The closing lever of a tray sealer pivots on the side of a thin sheet cover. This part backs the cover's far wall and takes the lever's forces to the tool carrier inside. 1,500 a year.

It lies between wall and carrier, 10 mm apart. Positions from the head's hinge axis, forward and up:

- Pivot screw M8 at (345, 13), up to 670 N.
- Lower stop at (322.4, 34.2): a shoulder screw, 6 mm shoulder with an M5 end, nut on the inside. When someone leans on the lever it takes 470 N, 19.5 mm outside this part.
- Upper stop at (378, 4): dowel pin 6 m6, to be held by this part.
- Carrier screws M4 at (154, 37) and (238, 37).
- Air holes, 8 mm, at (192, 38) and (284, 38), to be kept open.

The cover leaves heights from -11 to 52, and its nose slopes at 45° where forward plus up is 393.9. It is warm and slightly damp inside.

A stop loaded 19.5 mm outside the wall tries to tip in its hole, so it needs depth that sheet cannot give. Aluminium 6061-T6 plate, 10 mm thick, fills the gap and adds little mass. The outline is cut from plate; the holes are drilled and the stop seats reamed.

The shoulder screw stands in a 6 mm seat, 8 mm deep, with a 5.2 mm neck for its thread. Without counting the nut's clamping, 470 N presses the seat's mouth with about 180 MPa, against a yield near 275. If this stop had to take a second one's share too, the seat would yield locally; I accept that for a rare case.

The dowel is pressed into a 5.97 mm hole. The pivot hole is 8.2 mm, close on the M8 screw.

The plate is deep at the front, from -4 to 48, round pivot and stops. Further back it carries only screws, so its lower edge steps up to 28. The front edge follows the nose, about 1.3 mm inside it.

CAD program (FreeCAD, mm):

```python
"""Far cheek."""

import math

import FreeCAD as App
import Part
from FreeCAD import Vector

CLEAR = {3: 3.4, 4: 4.5, 5: 5.5, 6: 6.6, 8: 9}  # clearance holes
HINGE = (-85, 141)
ROLLER = (260, 98)
TRAY_X = 153
TOOL_U = TRAY_X - HINGE[0]
CARRIER_SCREWS = [(154, 37), (TOOL_U, 37)]
VENTS, VENT_D = [(TOOL_U - 46, 38), (TOOL_U + 46, 38)], 8
CHEEK_T, CHEEK_U, CHEEK_V, CHEEK_SLOPES = 10, (146, 386), (-4, 28, 48), (338, 392)  # the slopes as u + v
PIVOT, DROOP = (ROLLER[0] - HINGE[0], 13), 12
ARM = 13
PIVOT_HOLE = 8.2
STOP_X = -26.5
STOP_D = 6
STOP_SEAT = 8
STOP_NECK = 5.2
PIN = (PIVOT[0] + 33, PIVOT[1] - 9)
PIN_HOLE = STOP_D - 0.03
COS, SIN = math.cos(math.radians(DROOP)), math.sin(math.radians(DROOP))
HOOK_SIDE = (
    STOP_X * COS + (ARM + STOP_D / 2) * SIN,
    -STOP_X * SIN + (ARM + STOP_D / 2) * COS,
)
STOP = (PIVOT[0] + HOOK_SIDE[0], PIVOT[1] + HOOK_SIDE[1])


def drill(point, diameter, depth=CHEEK_T):
    """A cutter that goes down from the cheek's outer face."""
    return Part.makeCylinder(diameter / 2, depth, Vector(point[0], point[1], CHEEK_T - depth))


def make_near_cheek():
    """It lines the cover's wall, and takes the lever's pivot and stops to the carrier. Its inner face is z = 0."""
    (rear, tip), (foot, low, high), (back, front) = CHEEK_U, CHEEK_V, CHEEK_SLOPES
    outline = [
        (rear, low),
        (back - low, low),
        (back - foot, foot),
        (tip, foot),
        (tip, front - tip),
        (front - high, high),
        (rear, high),
    ]
    wire = Part.makePolygon([Vector(u, v, 0) for u, v in outline + outline[:1]])
    cheek = Part.Face(wire).extrude(Vector(0, 0, CHEEK_T))
    corners = [edge for edge in cheek.Edges if edge.BoundBox.ZLength > CHEEK_T / 2]
    cheek = cheek.makeFillet(5, corners)

    holes = [drill(point, CLEAR[4]) for point in CARRIER_SCREWS]
    holes += [drill(point, VENT_D) for point in VENTS]
    holes.append(drill(PIN, PIN_HOLE))
    holes.append(drill(PIVOT, PIVOT_HOLE))
    holes.append(drill(STOP, STOP_NECK).fuse(drill(STOP, STOP_D, STOP_SEAT)))
    for hole in holes:
        cheek = cheek.cut(hole)
    return cheek.removeSplitter()


result = make_near_cheek().mirror(Vector(0, 0, 0), Vector(0, 0, 1))
Part.show(result)
```
